The light cover of a quadcopter, about 150 g, is taken off at every battery change and held by four M3 x 8 thumb screws, each of which needs a fixed point on the deck below it. Taking the deck as zero, the screw's axis crosses the cover's inner pad at 8.3 mm height and points outward and 3.7 degrees up, square to the leaning pad; a ledge on that pad, 16 mm wide, comes down to rest at 13.5 mm. The deck is a 1.5 mm plate with two 3.4 mm holes, 12 mm apart and 8.5 mm inward of that crossing point; 400 points are needed a year, for outdoor use with constant vibration.

A small block with one leaning face and holes in two directions suits laser sintering: 400 a year need no mould, and the 3.7 degree face costs nothing extra. PA12 is tough enough for a cover of 150 g.

The block is 20 mm wide, about 12 mm deep and 13.5 mm high, so its top is the seat for the ledge. The cover's weight then rests on the block and the thumb screw only holds it in.

The screw is undone at every battery change, which would soon wear a thread in nylon. I put a brass M3 insert in a 4 mm hole, square to the leaning face and 9 mm deep.

Two tapping screws come up through the deck into 2.3 mm pilots. They stand either side of the insert's hole with almost 3 mm of nylon between. A 1 mm chamfer round the top helps the ledge find its place.

The part in OpenSCAD (millimetres):

```openscad
// Canopy bracket. The origin is on the deck, under the thumb screw's insert; x points out.

$fn = 96;
eps = 0.01;

ARM_Z = 334;
M3_INSERT = 4;
LARGE_PILOT = 2.3;
PLATE_T = 1.5;
CLAMP_H = 13;
UPPER_Z = ARM_Z + CLAMP_H;
DECK_Z = UPPER_Z + PLATE_T;
CANOPY_ROWS = [[331, 122, 136, 122, 156, 22], [370, 119.5, 133.5, 119.5, 152.5, 22], [396, 112, 131, 111, 147, 22], [405, 106, 128, 104, 142, 20]];
CANOPY_WALL = 1.2;
THUMB_Z = 357;
SHOE_T = 2;
BRACKET_W = 20;
BRACKET_DEEP = 12;
BRACKET_TOP = 5;
BRACKET_SCREWS = [[-8.5, 6], [-8.5, -6]];
BRACKET_CHAMFER = 1;

WALL_DRAFT = atan((CANOPY_ROWS[0][3] - CANOPY_ROWS[1][3]) / (CANOPY_ROWS[1][0] - CANOPY_ROWS[0][0]));
BRACKET_FACE_Z = THUMB_Z - DECK_Z - (CANOPY_WALL + SHOE_T) * sin(WALL_DRAFT);  // in the bracket's own frame
BRACKET_H = THUMB_Z - DECK_Z + BRACKET_TOP;

// x of the sloping front face at height z
function face_x(z) = (BRACKET_FACE_Z - z) * tan(WALL_DRAFT);

// side view: x out, y up
module side_profile() {
    c = BRACKET_CHAMFER;
    front = face_x(BRACKET_H);
    polygon([
        [-BRACKET_DEEP, 0],
        [face_x(0), 0],
        [front + c * sin(WALL_DRAFT), BRACKET_H - c * cos(WALL_DRAFT)],
        [front - c, BRACKET_H],
        [-BRACKET_DEEP + c, BRACKET_H],
        [-BRACKET_DEEP, BRACKET_H - c]
    ]);
}

// front view: x across, y up
module front_profile() {
    c = BRACKET_CHAMFER;
    w = BRACKET_W / 2;
    polygon([
        [-w, 0],
        [w, 0],
        [w, BRACKET_H - c],
        [w - c, BRACKET_H],
        [-w + c, BRACKET_H],
        [-w, BRACKET_H - c]
    ]);
}

module body() {
    intersection() {
        rotate([90, 0, 0])
            linear_extrude(BRACKET_W + 2, center = true)
                side_profile();
        translate([-BRACKET_DEEP - 1, 0, 0])
            rotate([90, 0, 90])
                linear_extrude(BRACKET_DEEP + 3)
                    front_profile();
    }
}

module bracket() {
    difference() {
        body();

        // thumb screw's insert, square to the sloping face
        translate([0, 0, BRACKET_FACE_Z])
            rotate([0, 90 - WALL_DRAFT, 0])
                translate([0, 0, -9])
                    cylinder(d = M3_INSERT, h = 9 + eps);

        // deck screws
        for (p = BRACKET_SCREWS)
            translate([p[0], p[1], -eps])
                cylinder(d = LARGE_PILOT, h = 20);
    }
}

bracket();
```
